This is the outer half of a toy robot's right thigh. Measure from the hip axis, at the plane where the inner half joins.

A 6 mm steel hip pin runs through both halves. The inner half bears on it 17.8 mm inboard; an 11 mm clip sits on it 13.5 mm outboard. The knee is 50 mm below. There the shin's two-pronged fork occupies 0.5 to 9.5 mm outboard, with 9.3 mm holes and ends 14.6 mm across; it reaches 19 mm behind the knee and swings ±10°. A link 3 mm thick runs down inside, centred 5 mm outboard. It is pinned to the fork 15 mm behind the knee, in 6 mm bosses that reach from 1.5 mm inboard to 11.5 mm outboard. Its eye, 9.4 mm across and 15 mm behind the hip, must lie ready for an axle that is pushed in blind.

The inner half passes 2.6 mm screws at the knee, at 8 ahead and 14 down, and at 9 ahead and 36 down. An armour plate is held by a 2.2 mm screw 25 mm down, seated 19.2 mm outboard.

Worst load: 70 N at the foot, sideways or ahead, 161 mm below the hip. Make 100,000 a year.

But for its bosses, which turn inside the thigh, the fork lies wholly on this side of the joint, so its mouth is cut in this half alone. I mould the half in ABS, with 2 mm walls and the pull along the pivots.

The sideways push makes 70 × 0.161 = 11.3 N m. The two bearings on the pin are 31 mm apart, so this one carries about 360 N. Pushed ahead against the hip's stop, the shin levers on knee and link, 15 mm apart: 70 × 111 / 15 = 520 N at the knee, 5 mm outboard, of which 520 × 22.8 / 31.2 = 380 N reach this bearing. A boss brings it out to 13.4 mm, just inside the clip. The bore is 6.1 mm at that face and widens inwards with its core pin's draft, so the pin bears at the face. A 12.4 mm recess gives the clip room.

At the knee a 9 mm tube carries the fork, and a 6 mm steel pin fills the tube.

Without the pin this tube would be too weak. It hangs between the thigh's two skins, 38 mm apart, so the 520 N bend it with 260 N × 16 mm = 4.2 N m; on its 74 mm³ that is 56 MPa, and ABS yields at about 40. On the pin's 21 mm³ the same 4.2 N m make 200 MPa, and cold-drawn 304 steel yields above 350. The pin is 35.5 mm long and reaches from 12 mm inboard to 23.5 mm outboard, so that each half holds at least 12 mm of it beside the fork, whose holes stay as they are. Its bore has no draft, so that the tube lies close on the pin all along; the core is polished, and a sleeve ejects the tube. The bore ends about 2 mm under the outer face, so that the face does not sink.

The pin leaves no room for a screw at the knee, so that screw sits 12 mm ahead and 47 mm down, clear of the fork. I ask the inner half's designer to move its screw hole there, and to put a 6.05 mm bore, 12.1 mm deep, at the knee.

Ribs ahead of and behind the link's eye, and one beside the link, hold it until its axle arrives. This half takes the joint's threads, so those screws go in from the inner side, out of sight.

The model, in FreeCAD:

```python
"""Right thigh outer. The origin lies on the hip axis, in the plane where the inner half joins; x runs to the rear, y up and z to the robot's left, so this half lies at negative z."""

import math
import FreeCAD as App
import Part
from FreeCAD import Vector

WALL, DRAFT, PIN_DRAFT = 2, 1, 0.6
FAR = 45  # further from a parting than any skin
SPIGOT = 1.2  # a screw boss enters its mate by this much
BIG_PILOT, BIG_BOSS, BIG_SPIGOT = 2.05, 5.8, 4.4
SMALL_PILOT, SMALL_BOSS, SMALL_TUBE = 1.75, 5, 7.6
LEG_X, THIGH_X = 40.5, 35.5  # the partings of shin and foot, and of the thigh
THIGH_LENGTH = 50
LINK_OFFSET = 15  # the link lies this far behind hip and knee
PIVOT = 9  # the tubes that ankle and knee turn on
KNEE_PIN = 23.5  # how far the steel pin in the knee's tube reaches into the outer half
FORK = 4.5
LINK_THICK = 3
THIGH_SIDES = ((-60, -8, 14, 22), (-57, -13, 20, 25), (-50, -18, 24, 26.3), (-45, -20.3, 24.8, 25), (-40, -21.9, 25, 20.8),
               (-35, -23, 25, 19.5), (-26, -24, 25.5, 18.5), (-21.5, -24, 25.5, 17.5), (-17, -23.5, 25.3, 16.5), (-12, -23, 25, 15.3),
               (0, -20.5, 24.6, 13), (5, -19, 23.7, 12.3), (10, -14.5, 19.5, 11.3), (13, -10, 11.5, 9), (14.8, -5, 5, 4.5))  # y, front, rear and outer height
THIGH_OUT = tuple((*row, 2.7, 3) for row in THIGH_SIDES)
THIGH_SCREWS, THIGH_PLATE_SEAT = [(-8, -14), (-9, -36), (-12, -47)], 19.2
THIGH_PLATE_SCREW = (0, -25)
HIP_AXLE = 6
HIP_TUBE = 9.6
LINK_EYE = 4.7
HIP_FACE = 48.9
CLIP_D = 11


def sin(degrees):
    return math.sin(math.radians(degrees))


def cos(degrees):
    return math.cos(math.radians(degrees))


def tan(degrees):
    return math.tan(math.radians(degrees))


def oblong(x0, x1, y0, y1):
    return [(x0, y0), (x1, y0), (x1, y1), (x0, y1)]


def outline(points, z=0, inset=0):
    """A closed wire through corners (x, y), moved inward by inset."""
    turn = math.copysign(1, sum(a[0] * b[1] - a[1] * b[0] for a, b in zip(points, [*points[1:], points[0]])))
    corners = []
    for k, p in enumerate(points):
        here, last, after = (Vector(q[0], q[1], z) for q in (p, points[k - 1], points[(k + 1) % len(points)]))
        come, go = (here - last).normalize(), (after - here).normalize()
        corners.append(here + Vector(-come.y - go.y, come.x + go.x, 0) * (turn * inset / (1 + come.dot(go))))
    return Part.makePolygon([*corners, corners[0]])


def block(points, z0, z1, draft=DRAFT):
    """The outline at z0, narrowing by draft on its way to z1."""
    return Part.makeLoft([outline(points, z0), outline(points, z1, abs(z1 - z0) * tan(draft))], True, True)


def post(at, d, z0, z1, draft=-PIN_DRAFT):
    """A round post or core pin: d across at z0, thickening towards z1 unless the draft says otherwise."""
    base, way, length = Vector(at[0], at[1], z0), Vector(0, 0, z1 - z0), abs(z1 - z0)
    if draft:
        solid = Part.makeCone(d / 2, d / 2 - length * tan(draft), length, base, way)
    else:
        solid = Part.makeCylinder(d / 2, length, base, way)
    return solid.rotated(base, Vector(0, 0, 1), 20)


def rib(x0, x1, y0, y1, z0, z1):
    """A rib with these sizes at its crest z0, thickening towards its root z1."""
    return block(oblong(x0, x1, y0, y1), z0, z1, -PIN_DRAFT)


def turned(profile):
    """A solid of revolution about z from corners (radius, z)."""
    points = [Vector(r, 0, z) for r, z in profile]
    face = Part.Face(Part.makePolygon([*points, points[0]]))
    solid = face.revolve(Vector(0, 0, 0), Vector(0, 0, 1), 360)
    return solid.rotated(Vector(0, 0, 0), Vector(0, 0, 1), 20)


def traced(rows, count=240):
    """The rows on smooth curves that never overshoot them, in small steps."""
    steps = [math.hypot(b[0] - a[0], max(abs(b[i] - a[i]) for i in (1, 2))) for a, b in zip(rows, rows[1:])]
    rates = [[(v - u) / h for u, v in zip(a, b)] for a, b, h in zip(rows, rows[1:], steps)]
    slopes = [rates[0], *([2 * p * q / (p + q) if p * q > 0 else 0 for p, q in zip(a, b)] for a, b in zip(rates, rates[1:])), rates[-1]]
    out, k, passed = [], 0, 0
    for i in range(count + 1):
        while k < len(steps) - 1 and i * sum(steps) / count > passed + steps[k]:
            k, passed = k + 1, passed + steps[k]
        h = steps[k]
        t = (i * sum(steps) / count - passed) / h
        out.append([(1 + 2 * t) * (1 - t) ** 2 * a + t * (1 - t) ** 2 * h * p + t * t * (3 - 2 * t) * b + t * t * (t - 1) * h * q
                    for a, b, p, q in zip(rows[k], rows[k + 1], slopes[k], slopes[k + 1])])
    return out


def between(table, column, value):
    k = min(max(sum(row[column] <= value for row in table), 1), len(table) - 1)
    a, b = table[k - 1], table[k]
    t = min(max((value - a[column]) / (b[column] - a[column]), 0), 1)
    return [u + (v - u) * t for u, v in zip(a, b)]


def moved_in(table, wall):
    """The traced rows of the surface that lies one wall further in."""
    first, last, out = table[0][0] + wall, table[-1][0] - wall, []
    for k in range(121):
        y = first + (last - first) * (1 - cos(1.5 * k)) / 2
        ball = [(between(table, 0, y + wall * sin(a)), wall * cos(a)) for a in range(-90, 91, 10)
                if table[0][0] - 0.01 < y + wall * sin(a) < table[-1][0] + 0.01]
        x0 = max(row[1] + reach for row, reach in ball)
        x1 = min(row[2] - reach for row, reach in ball)
        high = min(row[3] - reach for row, reach in ball)
        out.append([y, x0, x1, high, *between(table, 0, y)[4:]])
    return out


def spline(points, start, end):
    """A smooth cubic through points at the parameters 0, 1, 2 and so on, with these derivatives at its ends."""
    rows = [(0, start)]
    for a, b in zip(points, points[2:]):
        c, s = rows[-1]
        rows.append((1 / (4 - c), ((b - a) * 3 - s) * (1 / (4 - c))))
    slopes = [end]
    for c, s in reversed(rows):
        slopes = [s - slopes[0] * c, *slopes]
    last = len(points) - 1
    poles = [points[0], points[0] + start * (1 / 3)]
    poles += [points[k] * 2 - points[k + 1] + (slopes[k] * 2 + slopes[k + 1]) * (1 / 3) for k in range(1, last)]
    poles += [points[-1] - end * (1 / 3), points[-1]]
    curve = Part.BSplineCurve()
    curve.buildFromPolesMultsKnots(poles, [4] + [1] * (last - 1) + [4], [float(k) for k in range(last + 1)], False, 3)
    return curve.toShape()


def arch(y, x0, x1, high, n0, n1, sunk, lean, tilt):
    """Half a section at y, from x0 to x1 on the parting. n0, n1: how full its two shoulders are (2 an ellipse, 5 nearly square)."""
    half, fine = (x1 - x0) / 2, []
    lean = min(lean * high, 0.5 * half)
    for k in range(181):
        power = 2 / (n1 if k < 90 else n0)
        rise = sin(k) ** power if 0 < k < 180 else 0
        x = (x0 + x1) / 2 + (half - lean * rise) * math.copysign(abs(cos(k)) ** power, cos(k))
        z = (high + sunk) * rise - sunk
        run = fine[-1][2] + math.hypot(x - fine[-1][0], z - fine[-1][1]) if fine else 0
        fine.append((x, z, run))
    step = fine[-1][2] / 12
    points = [Vector(x, y + tilt * z, z) for x, z, _ in (between(fine, 2, k * step) for k in range(13))]
    start, end = (Vector(-lean, way * tilt * high, way * high).normalize() * step for way in (1, -1))
    return Part.Wire([spline(points, start, end), Part.LineSegment(points[-1], points[0]).toShape()])


def shell(rows, wall=0, count=32):
    """A smooth half body above z = 0 through rows (y, x0, x1, height, n0, n1), drafted all round.
    With wall: the room inside it, which reaches 0.5 past the parting."""
    table = moved_in(traced(rows), wall) if wall else traced(rows)
    table[0].append(0)
    for a, b in zip(table, table[1:]):
        b.append(a[6] + math.hypot(b[0] - a[0], max(abs(b[i] - a[i]) for i in (1, 2, 3))))
    picked = [between(table, 6, k * table[-1][6] / (count - 1)) for k in range(count)]
    wires = []
    for k, row in enumerate(picked):
        a, b = picked[max(k - 1, 0)], picked[min(k + 1, count - 1)]
        steep = min(math.hypot(1, max(abs(b[1] - a[1]), abs(b[2] - a[2])) / (b[0] - a[0])), 3)
        tilt = tan(DRAFT) * (1 - 2 * (row[0] - table[0][0]) / (table[-1][0] - table[0][0]))
        wires.append(arch(*row[:6], 0.5 if wall else 0, tan(2 * DRAFT) * steep, tilt))
    return Part.makeLoft(wires, True, False, False, 8)


def height(rows, at):
    """How far the skin stands off the parting at its lowest, within 2 of a place."""
    table, heights = traced(rows), []
    for dx, dy in ((2, 0), (-2, 0), (0, 2), (0, -2)):
        _, x0, x1, high, n0, n1 = between(table, 0, at[1] + dy)
        off = (at[0] + dx - (x0 + x1) / 2) / ((x1 - x0) / 2 - tan(2 * DRAFT) * high)
        n = n1 if off > 0 else n0
        heights.append(high * max(1 - abs(off) ** n, 0) ** (1 / n))
    return round(min(heights), 1)


def pilot(at, mouth, end, d=SMALL_PILOT):
    """The cored hole that a screw cuts its thread in."""
    return post(at, d + 0.07, mouth + math.copysign(0.5, mouth - end), end, PIN_DRAFT)


def cored(d, z0, z1):
    """A long bore with lead-ins: d across at z0, and widening towards z1 as its core pin's draft asks."""
    way, r0, r1 = math.copysign(1, z1 - z0), d / 2, d / 2 + abs(z1 - z0) * tan(PIN_DRAFT)
    return turned([(0, z0 - 0.1 * way), (r0 + 0.3, z0 - 0.1 * way), (r0, z0 + 0.3 * way),
                   (r1, z1 - 0.3 * way), (r1 + 0.3, z1 + 0.1 * way), (0, z1 + 0.1 * way)])


def thigh_half():
    """The outer half of the left thigh, which takes the threads. The hip's axis is z."""
    hip, knee, middle = (0, 0), (0, -THIGH_LENGTH), LEG_X - THIGH_X
    face = HIP_FACE - THIGH_X
    # ribs that hold the link where its axle finds it
    guide, ahead, behind = (LINK_OFFSET - 5, LINK_OFFSET + 5, -10.7, -9.3), LINK_OFFSET - LINK_EYE - 0.7, LINK_OFFSET + LINK_EYE + 0.4

    room = shell(THIGH_OUT, WALL)
    room = room.cut([post(at, BIG_BOSS, 0, FAR) for at in THIGH_SCREWS] + [post(hip, HIP_TUBE, 0, FAR), post(knee, PIVOT, 0, FAR)])
    room = room.cut(post(knee, PIVOT + 2.2, middle + FORK + 0.2, FAR))
    room = room.cut([post(THIGH_PLATE_SCREW, SMALL_BOSS, THIGH_PLATE_SEAT - 8, FAR), rib(*guide, middle + LINK_THICK / 2 + 0.3, FAR)])
    room = room.cut([rib(x0, x1, -3, 3, middle - LINK_THICK / 2, FAR) for x0, x1 in ((ahead - 1.2, ahead), (behind, behind + 5))])

    thigh = shell(THIGH_OUT).cut(room)
    thigh = thigh.fuse([post(at, BIG_SPIGOT, -SPIGOT, 0.5, 0) for at in THIGH_SCREWS])
    thigh = thigh.cut([pilot(at, -SPIGOT, min(height(THIGH_OUT, at) - WALL, 18), BIG_PILOT) for at in THIGH_SCREWS])
    thigh = thigh.cut(post(knee, HIP_AXLE + 0.05, -1, KNEE_PIN + 0.1, 0))  # for the knee's steel pin, which bears all along
    thigh = thigh.fuse([post(hip, CLIP_D - 0.4, face, face - 2.2), post(THIGH_PLATE_SCREW, SMALL_TUBE - 0.6, THIGH_PLATE_SEAT, THIGH_PLATE_SEAT - 2)])
    thigh = thigh.cut([pilot(THIGH_PLATE_SCREW, THIGH_PLATE_SEAT, THIGH_PLATE_SEAT - 6.4), post(hip, CLIP_D + 1.4, face, FAR)])

    # the mouth for the shin's fork
    mouth = block([(-10, -56), (-10, -65), (LINK_OFFSET + 13, -65), (LINK_OFFSET + 13, -47), (LINK_OFFSET + 6, -47), (LINK_OFFSET - 3, -56)], -1, middle + FORK + 0.4)
    thigh = thigh.cut(mouth.cut(post(knee, PIVOT + 3, -2, FAR, 0)))

    thigh = thigh.cut(cored(HIP_AXLE + 0.1, face, 0))  # the thigh bears on the pin at its two faces
    return thigh.removeSplitter()


result = thigh_half().mirror(Vector(0, 0, 0), Vector(0, 0, 1))
Part.show(result)
```
